- Sits between a robot's tool flange and a torch's shock sensor, and keeps 350 A of welding current off the robot.
- Datum: the tool flange's face, z = 0, z toward the torch.
- Tool flange: ISO 9409-1-40-4-M6. Step 50 h8, 6 high; four M6 threads on a 40 circle at 45°; a 6 mm dowel at radius 20, 90°, standing 5 proud.
- Sensor: 72 across, spigot 25 and 3 long, four M5 screws on a 56 circle from 20°, reaching 9 mm past its face; a 6 mm dowel at radius 20, 270°.
- A 20 mm torch cable comes through from the robot and ends in the sensor. Its live end sleeve, bare brass and also 20 across, lies between z = 13 and z = -1, so it reaches 1 mm into the tool flange's 25 mm recess.
- Carries 6 kg with its centre 80 mm out, and 25 N m of peak torque.
- No metal may bridge the two sides.
- 200 a year.

Each side gets its own screws, and neither set reaches the other. The M6 heads bear 11 mm below the sensor's face, so their tops stay 5 mm clear of it. The M5 screws go into steel inserts in blind M8 threads and end 7 mm above the tool flange's face. That needs 16 mm between the two faces. The thinnest wall between the two sets of holes is 3.5 mm.

The weak spot is the cable's bare end sleeve. Where it reaches into the tool flange's recess, the disc doesn't cover it, and only 2.5 mm of air, open to metal dust, would part it from the robot. So the torch cable's designer is asked to cover the sleeve and 20 mm of the cable behind it with heat-shrink tube, its wall 0.5 mm once shrunk, before the torch is used. At 21 mm across they still pass the disc's 25 mm bore, and the 23 mm guide in the robot's forearm through which the cable is pushed in.

PET insulates, turns to close sizes and takes up little water, so the fits stay. It creeps under screw load, though: the M6 holes are 8.5 mm wide to take steel sleeves, and the sensor is drawn against its inserts.

A 4 mm rim fits over the 50 mm step and centres the disc. The tool dowel then only has to clock it, so it gets a slot with 1 mm of radial travel. The 25 mm bore centres the sensor and passes the cable. The disc is 72 mm across, like the sensor.

The part in build123d (millimetres):

```python
"""Insulating flange. Keeps the welding current off the wrist: no screw or dowel reaches from the tool flange to the sensor.

Here z counts from the robot's wrist centre: the tool flange's face, the brief's z = 0, lies at z = 115.
"""

import math
from typing import NamedTuple
from build123d import *

FLANGE_FACE = 115  # wrist centre to the tool face
ALONG_X = Plane.YZ
ALONG_Z = Plane.XY


def polar(radius, angle):
    return radius * math.cos(math.radians(angle)), radius * math.sin(math.radians(angle))


def ring(circle, count, start=0):
    return [polar(circle / 2, start + 360 * k / count) for k in range(count)]


def stand(on, level, way=1, at=(0, 0), turn=0):
    """The place of a round piece on the axis of a plane, its z along the axis or against it."""
    return on.location * Pos(*at, level) * Rot(0 if way > 0 else 180, 0, 0) * Rot(0, 0, turn)


PITCH = {3: 0.5, 4: 0.7, 5: 0.8, 6: 1, 8: 1.25, 10: 1.5, 12: 1.75, 16: 2}
TAP_DRILL = {3: 2.5, 4: 3.3, 5: 4.2, 6: 5, 8: 6.8, 10: 8.5}
COUNTERBORE = {3: 6, 4: 8, 5: 10, 6: 11, 8: 15, 10: 18}
WASHER = {4: (9, 4.3, 0.8), 8: (16, 8.4, 1.6), 10: (20, 10.5, 2), 16: (30, 17, 3)}  # ISO 7089: across, hole, thick
DRILL_POINT = 0.18  # height of a 140 degree point, in diameters
LEAD_IN = 0.5  # chamfer of every seat and spigot
SLIP = 0.04  # play of the dowel in its slot


class Screws(NamedTuple):
    """A set of cap screws along the axis of a plane: the heads bear at one level, and the thread starts at another."""

    m: int
    length: int
    points: list
    head: float
    face: float
    on: Plane = ALONG_Z

    @property
    def way(self):
        return 1 if self.face > self.head else -1

    @property
    def thread(self):
        return self.length - abs(self.face - self.head) + 2 * PITCH[self.m]

    def places(self, frame):
        return [frame * stand(self.on, self.head, -self.way, p) for p in self.points]

    @property
    def under_washer(self):
        return self.head + self.way * WASHER[self.m][2]


FLANGE_RECESS = 25
FLANGE_DOWEL = 6
FLANGE_CIRCLE = 40
FLANGE_PILOT, FLANGE_STEP = 50, FLANGE_FACE - 6  # the standard's 50 h8
DOWEL_SLOT_W, DOWEL_SLOT_TRAVEL = FLANGE_DOWEL + SLIP, 1  # radial, in the insulating flange: the pilot centres it, and the dowel only clocks it
SENSOR_D = 72
SENSOR_FROM = FLANGE_FACE + 16
ISOLATOR_SCREWS = Screws(6, 14, ring(FLANGE_CIRCLE, 4, 45), FLANGE_FACE + 5, FLANGE_FACE, ALONG_X)  # their heads lie 5 under the sensor's face
LIMITER_D = 8.5
LIMITER_FLANGE_T = 1
SENSOR_SCREWS = Screws(5, 20, ring(56, 4, 20), SENSOR_FROM + 11, SENSOR_FROM, ALONG_X)  # tightened to 4 N m
SENSOR_INSERTS = Screws(8, 8, SENSOR_SCREWS.points, SENSOR_FROM, SENSOR_FROM, ALONG_X)  # steel, flush: the sensor is drawn against them, and no preload passes the plastic


def turned(profile, on=ALONG_Z, mode=Mode.ADD):
    """Revolves (radius, level) points about the axis of a plane."""
    with BuildSketch(Plane(on.origin, on.x_dir, -on.y_dir)) as half:
        Polygon(*profile, align=None)
    revolve(half.sketch, Axis(on.origin, on.z_dir), mode=mode)


def rounds(d, start, end, on=ALONG_Z, points=((0, 0),), mode=Mode.ADD):
    """Cylinders between two levels."""
    with Locations(*[on.location * Pos(*p, (start + end) / 2) for p in points]):
        Cylinder(d / 2, abs(end - start), mode=mode)


def tapped(screws, until=None, mode=Mode.ADD):
    """The threads of a set of screws: blind, with the core hole two pitches deeper, or through to a level."""
    if until is not None:
        return rounds(screws.m, screws.face, until, screws.on, screws.points, mode)
    core, deep = TAP_DRILL[screws.m], screws.thread + 2 * PITCH[screws.m]
    with BuildPart() as hole:
        turned([(0, 0), (screws.m / 2, 0), (screws.m / 2, screws.thread), (core / 2, screws.thread), (core / 2, deep), (0, deep + DRILL_POINT * core)])
    with Locations(*[stand(screws.on, screws.face, screws.way, p) for p in screws.points]):
        add(hole.part, mode=mode)


def own(screws):
    """A set of screws as a round piece sees it, about its own z axis."""
    return screws._replace(on=ALONG_Z)


FLANGE_DOWEL_AT, SENSOR_DOWEL_AT, DOWEL_IN = [polar(FLANGE_CIRCLE / 2, 90)], [polar(FLANGE_CIRCLE / 2, 270)], 7


def isolator_profiles():
    """Its bore passes the torch cable and centres the sensor."""
    r, back, pilot, bore = SENSOR_D / 2, FLANGE_STEP + 2, FLANGE_PILOT / 2, FLANGE_RECESS / 2
    outside = [(r - 1, SENSOR_FROM), (r, SENSOR_FROM - 1), (r, back)]
    inside = [(pilot + LEAD_IN, back), (pilot, back + LEAD_IN), (pilot, FLANGE_FACE), (bore, FLANGE_FACE), (bore, SENSOR_FROM - LEAD_IN), (bore + LEAD_IN, SENSOR_FROM)]
    return outside, inside


with BuildPart() as disc:
    turned(sum(isolator_profiles(), []))
    rounds(COUNTERBORE[ISOLATOR_SCREWS.m], ISOLATOR_SCREWS.head - LIMITER_FLANGE_T, SENSOR_FROM, points=ISOLATOR_SCREWS.points, mode=Mode.SUBTRACT)
    rounds(LIMITER_D, FLANGE_FACE, SENSOR_FROM, points=ISOLATOR_SCREWS.points, mode=Mode.SUBTRACT)
    tapped(own(SENSOR_INSERTS), mode=Mode.SUBTRACT)
    with BuildSketch(ALONG_Z.offset(FLANGE_FACE)):
        with Locations(*FLANGE_DOWEL_AT):
            SlotCenterToCenter(DOWEL_SLOT_TRAVEL, DOWEL_SLOT_W, rotation=90)
    extrude(amount=DOWEL_IN + 1, mode=Mode.SUBTRACT)
    rounds(FLANGE_DOWEL, SENSOR_FROM - DOWEL_IN - 1, SENSOR_FROM, points=SENSOR_DOWEL_AT, mode=Mode.SUBTRACT)

result = disc.part
```
